This plate joins a one-man simulator cabin to the universal joint and three push rods beneath it. From the joint's axis, y forward: two lugs at y ±92.5 with M12 threads at x ±34 and 8 mm dowels at x ±14; three clevises at radius 434, at 30, 150 and 270°, with M12 threads 20 mm either way along the radius; ten M10 cabin screws from above at x ±170, y −1050, −434, −80, 110 and 225; six M12 buffer studs from below at radius 205, at 53, 113, 173, 228, 293 and 353°; a 100 × 40 cable block at (−33, −200). Below run 50 mm beams at y −1101, −360 and 291, 40 mm spars at x ±300, and 50 mm rails from x ±365 at the tail, toeing in by 10°. A 120 mm fan breathes at (0, −905). Each rod exerts up to 9.1 kN; the loaded cabin weighs 4.6 kN. Four a year.

The tubes below give the stiffness; the plate ties them together and holds every thread and hole in one piece. I cut it from 10 mm S355 by laser. Ten millimetres gives the M10 cabin screws a full diameter of thread.

The outline follows the load points. It is 860 mm wide in front, to reach the two forward clevises, narrows to 458 mm behind the joint, and widens to about 800 mm at the tail over the rails. Between the rails nothing needs the plate, so a window 480 mm long opens there. It takes out 20 kg and lets the fan breathe, and it leaves about 15 mm of land inside each rail for the weld.

Lugs and clevises hang on screws through 13.5 mm holes. Welding will move the plate, so the M10 and M12 threads are tapped and the 8.1 mm dowel holes reamed after it. The dowels then place the joint, and the screws only clamp. The edges of outline and window are chamfered by 0.3 mm, those of the holes and the cable slot stay as cut, and the cradle is painted.

The part in CadQuery (millimetres):

```python
"""Cradle plate."""

import math
import cadquery as cq


def polar(radius, angle):
    return radius * math.cos(math.radians(angle)), radius * math.sin(math.radians(angle))


def turned_by(points, angle):
    c, s = polar(1, angle)
    return [(x * c - y * s, x * s + y * c, *rest) for x, y, *rest in points]


def both_sides(half):
    """An outline that is symmetric about y, from its corners at +x."""
    return [*half, *((-x, y, *rest) for x, y, *rest in reversed(half))]


CLEAR = {3: 3.4, 4: 4.5, 6: 6.6, 8: 9, 10: 11, 12: 13.5, 16: 17.5, 20: 20.5}
EDGE_BREAK = 0.3  # outline and window are chamfered on both sides, before welding and painting
DRIVE_ANGLES = (30, 150, 270)
GUIDE_ANGLES = (53, 173, 293)
CRANK_AT = 284
CRANK = 150
ROD_AT = CRANK_AT + CRANK
BUFFER_AT = 205
BUFFER_POST_ANGLES = (113, 228, 353)
BUFFER_SPOTS = [polar(BUFFER_AT, a) for a in GUIDE_ANGLES + BUFFER_POST_ANGLES]
CABLE_SLOT, CABLE_SLOT_AT = (100, 40), (-33, -200)
LUG_AT = 75
LUG_T = 35
LUG_SCREWS = (-34, 34)
LUG_DOWELS = (-14, 14)
DOWEL_SLIP = 8.1
CLEVIS_SCREWS = (-20, 20)
CRADLE_T = 10
CRADLE_OUTLINE = both_sides([(402, -1132, 6), (228, -146, 30), (255, -80, 30), (255, 105, 40), (430, 165, 25), (430, 322, 25)])
CRADLE_WINDOW = both_sides([(311, -1020, 30), (226, -540, 30)])
JOIST_X = 170
JOIST_BOLTS = (-1050, -434, -80, 110, 225)
CABIN_BOLTS = [(s * JOIST_X, y) for s in (-1, 1) for y in JOIST_BOLTS]
CLEVIS_HOLES = [polar(ROD_AT + u, a) for a in DRIVE_ANGLES for u in CLEVIS_SCREWS]


def lower_lug_holes(offsets):
    return [(s * (LUG_AT + LUG_T / 2), v) for s in (-1, 1) for v in offsets]


def upper_lug_holes(offsets):
    return turned_by(lower_lug_holes(offsets), 90)


def sheet(corners, thickness):
    """A flat sheet through corners (x, y, radius)."""
    body = cq.Workplane("XY").polyline([c[:2] for c in corners]).close().extrude(thickness)
    for x, y, radius in corners:
        corner = cq.selectors.NearestToPointSelector((x, y, thickness / 2))
        body = body.edges("|Z").edges(corner).fillet(radius)
    return body


plate = (
    sheet(CRADLE_OUTLINE, CRADLE_T)
    .cut(sheet(CRADLE_WINDOW, CRADLE_T))
    .faces("|Z")
    .edges()
    .chamfer(EDGE_BREAK)
)

result = (
    plate.faces(">Z")
    .workplane(origin=(0, 0, 0))
    .pushPoints(upper_lug_holes(LUG_SCREWS) + CLEVIS_HOLES)
    .hole(CLEAR[12])
    .pushPoints(upper_lug_holes(LUG_DOWELS))
    .hole(DOWEL_SLIP)
    .pushPoints(CABIN_BOLTS)
    .hole(10)
    .pushPoints(BUFFER_SPOTS)
    .hole(12)
    .pushPoints([CABLE_SLOT_AT])
    .slot2D(*CABLE_SLOT)
    .cutThruAll()
)
```
